- The upper half of a telescopic prop that holds up the head of an exercise machine and sets its height.
- Datum: the pivot axis, which runs across the leg.
- At the top it swings between two steel cheeks 51.2 mm apart. An 8 mm pivot bolt, and an 8 mm lock pin 35 mm below it, run in steel bushes of 11.95 mm outside diameter, pressed into the leg.
- Above the pivot there is 40 mm of free room.
- The lower half slides over it through a flat oval guide that narrows to 50.8 × 25.8 mm, the long side along the pivot.
- An 8 mm cross pin locks the two halves at five heights, spread over at least 200 mm. At the greatest height it sits 330 mm from the pivot.
- A plastic glide snaps into the lower end, with lugs 1.6 mm high.
- Load: 343 N square to the flat side, 735 mm from the pivot; 1.5 times that without yielding.
- 30,000 a year.

Bending is greatest at the lock pin: 343 N × 0.70 m = 240 N m. The guide allows a 50 × 25 mm flat oval tube, so only the wall is left to choose. In mild steel, 2 mm gives about 135 MPa, or 202 MPa at 1.5 times the load. A 1.5 mm wall would reach about 255 MPa and yield.

All the pin holes go through the narrow edges, on the neutral axis, where they cost little strength. The two bush holes are reamed to 11.9 mm for a press fit. The five height holes are 8.5 mm, so the pin slips in easily, and their 58 mm pitch covers 232 mm.

The tube runs 20 mm above the pivot and 70 mm past the lowest height hole, so the two halves still overlap when fully extended. Two 8 mm holes in the flat sides, 18 mm from the end, take the glide's lugs.

It is sawn, drilled in a jig and powder coated, with the reamed holes plugged.

CAD program (OpenSCAD, mm):

```openscad
// Upper leg.

$fn = 96;

BUSH_HOLE = 11.9;
LOCK_R = 35;
UPPER_W = 50;
UPPER_H = 25;
UPPER_WALL = 2;
UPPER_TOP = -20;
UPPER_END = 400;
HEIGHT_PIN_X = 330;
HEIGHT_PITCH = 58;
HEIGHTS = 5;
HEIGHT_HOLE = 8.5;
GLIDE_LUG_X = 18;
GLIDE_LUG_HOLE = 8;

BUSHES = [0, LOCK_R];
UPPER_HOLES = [
    for (x = BUSHES) [x, BUSH_HOLE],
    for (k = [0 : HEIGHTS - 1]) [HEIGHT_PIN_X - k * HEIGHT_PITCH, HEIGHT_HOLE]
];

module oval(w, h) {
    hull()
        for (side = [-1, 1])
            translate([side * (w - h) / 2, 0])
                circle(d = h);
}

module oval_tube(w, h, wall, start, end) {
    translate([start, 0, 0])
        rotate([90, 0, 90])
            linear_extrude(height = end - start)
                difference() {
                    oval(w, h);
                    oval(w - 2 * wall, h - 2 * wall);
                }
}

module upper_leg() {
    difference() {
        oval_tube(UPPER_W, UPPER_H, UPPER_WALL, UPPER_TOP, UPPER_END);
        for (hole = UPPER_HOLES)
            translate([hole[0], 0, 0])
                rotate([90, 0, 0])
                    cylinder(d = hole[1], h = 2 * UPPER_W, center = true);
        // for the glide's lugs
        translate([UPPER_END - GLIDE_LUG_X, 0, 0])
            cylinder(d = GLIDE_LUG_HOLE, h = 2 * UPPER_H, center = true);
    }
}

upper_leg();
```
